This is the operator's face of a truck's control box, a tray 350 x 150 mm with M4 threads at x = 0 and ±162, y = ±63 from its centre; it leans 40 degrees from the vertical, with y pointing down the slope. It carries eight standard 22 mm control units with 28 mm bezels, among them an emergency stop with a 40 mm head, and two hand grips 250 mm apart, each with a 58 x 46 mm flange, four M5 threads at 44 x 30 mm and a cable, on whose ends, 120 mm out, a hand may push horizontally with 200 N. Below the box it must also hold a contact pad, with an upright back 260 x 56 mm, two M5 threads 200 mm apart and a central lead; 30 are made a year.

The pad needs an upright seat below a sloping face. A lip bent down by 40 degrees from the same sheet gives it, 260 mm wide and 70 mm long, with no separate bracket. The panel is 3 mm S235, laser cut, bent once and powder coated.

The grips settle the thickness. A 200 N push has 129 N across the grip, or 15 N m at the panel. Half of that above and half below the flange, across a row of screw holes, gives about 110 MPa, against a yield of 235. In 2 mm sheet it would be about 250 MPa.

The emergency stop sits midway between the grips, in a row of three at 60 mm pitch. The other five units stand below it at 55 mm pitch, so gloved fingers don't press two at once. Their holes are 22.3 mm, notched against turning.

Each grip's cable passes a 14 mm hole inside its flange, and the pad's lead a 12 mm hole behind the pad.

CAD program (CadQuery, mm):

```python
"""Console panel."""

import math

import cadquery as cq

CLEAR = {3: 3.4, 4: 4.5, 5: 5.5, 6: 6.6, 8: 9, 10: 11, 12: 13.5}  # ISO 273 medium
PANEL_HOLE = 22.3
PANEL_KEY = (3.2, 24.1)
CONSOLE_W = 350
CONSOLE_H = 150
CONSOLE_TILT = 40
CONSOLE_T = 2
PANEL_T = 3
PANEL_SCREWS = [(x, s * (CONSOLE_H / 2 - 12)) for x in (-162, 0, 162) for s in (-1, 1)]
GRIP_AT = (125, -34)
GRIP_HOLES = (44, 30)
GRIP_CABLE_HOLE = 14
PANEL_SWITCHES = {  # the panel faces the operator
    "Stop button": (0, -28), "Key switch": (60, -28), "Source selector": (-60, -28),
    "Speed knob": (-110, 32), "Reset button": (-55, 32), "Horn": (0, 32), "Status lamp": (110, 32), "Battery gauge": (55, 32),
}
BELLY_PAD, BELLY_PAD_HOLES, BELLY_LEAD_HOLE = (260, 56, 100), 200, 12  # stands 73 proud of the grips
APRON_Y, APRON_L = CONSOLE_H / 2 + 12, 70  # the panel's lip, bent down to the upright, carries the pad
BOTH = (1, -1)


def corners(a, b, x=0, y=0):
    return [(x + i * a / 2, y + j * b / 2) for i in BOTH for j in BOTH]


def bent_section(start, bend, length, tilt, t, r):
    """Sheet of thickness t, its underside at z = 0, bent down by tilt with inside radius r."""
    a = math.radians(tilt)
    centre = bend - (r + t / 2) * math.tan(a / 2)
    tip = (bend + length * math.cos(a), t / 2 - length * math.sin(a))

    def on_bend(radius, angle):
        return (centre + radius * math.sin(angle), -r + radius * math.cos(angle))

    def at_tip(side):
        return (tip[0] + side * t / 2 * math.sin(a), tip[1] + side * t / 2 * math.cos(a))

    return (
        cq.Workplane("YZ")
        .moveTo(start, 0)
        .lineTo(*on_bend(r, 0))
        .threePointArc(on_bend(r, a / 2), on_bend(r, a))
        .lineTo(*at_tip(-1))
        .lineTo(*at_tip(1))
        .lineTo(*on_bend(r + t, a))
        .threePointArc(on_bend(r + t, a / 2), on_bend(r + t, 0))
        .lineTo(start, t)
        .close()
    )


GRIPS = [(s * GRIP_AT[0], GRIP_AT[1]) for s in BOTH]
GRIP_SCREWS = [p for x, y in GRIPS for p in corners(*GRIP_HOLES, x, y)]
TILT = math.radians(CONSOLE_TILT)
APRON_BEND = cq.Plane(
    origin=(0, APRON_Y, PANEL_T / 2), xDir=(1, 0, 0), normal=(0, math.sin(TILT), math.cos(TILT))
)
PAD_Y = APRON_L - BELLY_PAD[1] / 2 - PANEL_T
APRON_BOLTS = [(s * BELLY_PAD_HOLES / 2, PAD_Y) for s in BOTH]

panel = (
    cq.Workplane("XY")
    .box(CONSOLE_W, CONSOLE_H, PANEL_T, centered=(True, True, False))
    .edges("|Z")
    .fillet(2 * CONSOLE_T)
)
switches = list(PANEL_SWITCHES.values())
for points, d in (
    (PANEL_SCREWS, CLEAR[4]), (GRIP_SCREWS, CLEAR[5]), (GRIPS, GRIP_CABLE_HOLE), (switches, PANEL_HOLE),
):
    panel = panel.cut(cq.Workplane("XY").pushPoints(points).circle(d / 2).extrude(PANEL_T))

key_h = PANEL_KEY[1] - PANEL_HOLE / 2
panel = panel.cut(
    cq.Workplane("XY")
    .pushPoints([(x, y + key_h / 2) for x, y in switches])
    .rect(PANEL_KEY[0], key_h)
    .extrude(PANEL_T)
)

apron = bent_section(CONSOLE_H / 2, APRON_Y, APRON_L, CONSOLE_TILT, PANEL_T, PANEL_T).extrude(
    BELLY_PAD[0] / 2, both=True
)
for points, d in ((APRON_BOLTS, CLEAR[5]), ([(0, PAD_Y)], BELLY_LEAD_HOLE)):
    apron = apron.cut(cq.Workplane(APRON_BEND).pushPoints(points).circle(d / 2).extrude(PANEL_T, both=True))

result = panel.union(apron)
```
